A hollow cylinder rod, 30 mm outside, must carry a fork that spins freely about the rod's axis, and this piece links the two. Heights count from the rod's end face. Below it the rod has an M24 × 1.5 thread 18 mm deep; above it, two angular contact bearings of 15 mm bore fill 10 to 28 mm, and their inner rings are to be clamped by a thick washer under an M6 screw that reaches 11 mm below the washer. The bearings' housing begins 7 mm up, with a 27 mm opening. The joint takes 4.5 kN in push and pull, indoors, and 240 are made in a year.

A push and a pull take different ways through this piece. A push goes from the lower inner ring onto a shoulder between 15 and 20 mm diameter: 4,500 / 137 mm² = 33 MPa. A pull hangs on the M6 screw, at 4,500 / 20.1 = 224 MPa, which calls for a high-strength screw. Just over 10 mm of its thread engages, in a hole tapped 13 mm deep.

I turn it from C45 and nickel plate it. The bearing journal comes first, 15.01 mm for a light press, and then the M24 plug with a relief groove, so that it screws home against its collar.

The journal ends 0.3 mm below the top of the bearings, so the washer clamps the rings and not the shaft. The collar is as wide as the rod and 6 mm high, which leaves 1 mm under the housing. Two flats, 27 mm apart, take a spanner. Above it a 20 mm neck passes the housing's opening with 3.5 mm all round.

The model, in CadQuery:

```python
"""Rod end. z = 0 is the axis of the fork's cross pin, so the rod's end face lies at z = -72; z points up, away from the rod."""

import cadquery as cq

PITCH = {3: 0.5, 4: 0.7, 5: 0.8, 6: 1, 8: 1.25, 10: 1.5, 16: 2}  # ISO metric coarse
CORE = {3: 2.5, 4: 3.3, 5: 4.2, 6: 5, 8: 6.8, 10: 8.5}  # tap drills
LEAD_IN, BREAK = 0.5, 0.3  # chamfers
BEARING_GRIP = 0.01
SHORTEST = 865
OVERRUN = 5
OUT = 220  # how far the rods stand out
LENGTH = SHORTEST + OUT
COLLAR_THREAD = 13
LOWER_FORK_H = 47
UPPER_FORK_H = 33
SPIN_H = 32
SPIN = (15, 32, 9)
SPIN_LIP = 3
SPIN_NECK = 20
SPIN_BOTTOM = -UPPER_FORK_H - SPIN_H
SPIN_Z = SPIN_BOTTOM + SPIN_LIP
SPIN_TOP = SPIN_Z + 2 * SPIN[2]
CASE_T = 10
COVER_H = 51
COVER_Z = LOWER_FORK_H
CASE_Z = COVER_Z + COVER_H
BLOCK_Z = CASE_Z + CASE_T
THRUST = (12, 32, 10)  # angular contact bearing 7201
THRUST_Z = 4
RING_T = 9
BUFFER_SEAT = 2
ROD_D = 30
ROD_L = 568
ROD_PLAY = 0.06
ROD_THREAD_L = 22
PLUG_THREAD = 24
PLUG_PITCH = 1.5
PLUG_L = 18
PLUG_COLLAR = 6
PLUG_FLATS = 27
NUT_FLANGE_T = 10
ROD_SHOULDER = 78
LOWER_BUFFER = (18, 25.8, 15)
SHOULDER_Z = BLOCK_Z + THRUST_Z + 2 * THRUST[2]
BUFFER_Z = SHOULDER_Z + RING_T - BUFFER_SEAT
PISTON_HOME = BUFFER_Z + LOWER_BUFFER[2] + OVERRUN + NUT_FLANGE_T
PISTON_Z = PISTON_HOME + OUT
ROD_Z = PISTON_Z + ROD_SHOULDER - ROD_THREAD_L
ROD_TOP = ROD_Z + ROD_L - LENGTH  # the rod's end face


def tapped(body, size, depth):
    """A blind thread, drilled three pitches deeper."""
    return (
        body.faces(">Z").workplane().hole(size, depth)
        .faces(">Z").workplane().hole(CORE[size], depth + 3 * PITCH[size])
    )


PLUG_NECK, PLUG_RELIEF, STUB_END = PLUG_THREAD - 1.5 * PLUG_PITCH, 3, SPIN_TOP - 0.3

flats = (  # spanner flats
    cq.Workplane("XY", origin=(0, 0, ROD_TOP))
    .rect(ROD_D + 2, PLUG_FLATS)
    .extrude(PLUG_COLLAR)
)
collar = (
    cq.Workplane("XY", origin=(0, 0, ROD_TOP))
    .circle((ROD_D - ROD_PLAY) / 2)
    .extrude(PLUG_COLLAR)
    .faces("<Z").edges().chamfer(BREAK)
    .faces(">Z").edges().chamfer(1)
    .intersect(flats)
)

end = (
    collar
    .faces("<Z").workplane().circle(PLUG_NECK / 2).extrude(PLUG_RELIEF)
    .faces("<Z").workplane().circle(PLUG_THREAD / 2).extrude(PLUG_L - PLUG_RELIEF)
    .faces("<Z").edges().chamfer(1)
    .faces(">Z").workplane().circle(SPIN_NECK / 2).extrude(SPIN_Z - ROD_TOP - PLUG_COLLAR)
    .faces(">Z").workplane().circle((SPIN[0] + BEARING_GRIP) / 2).extrude(STUB_END - SPIN_Z)
    .faces(">Z").edges().chamfer(LEAD_IN)
)

result = tapped(end, 6, COLLAR_THREAD)
```
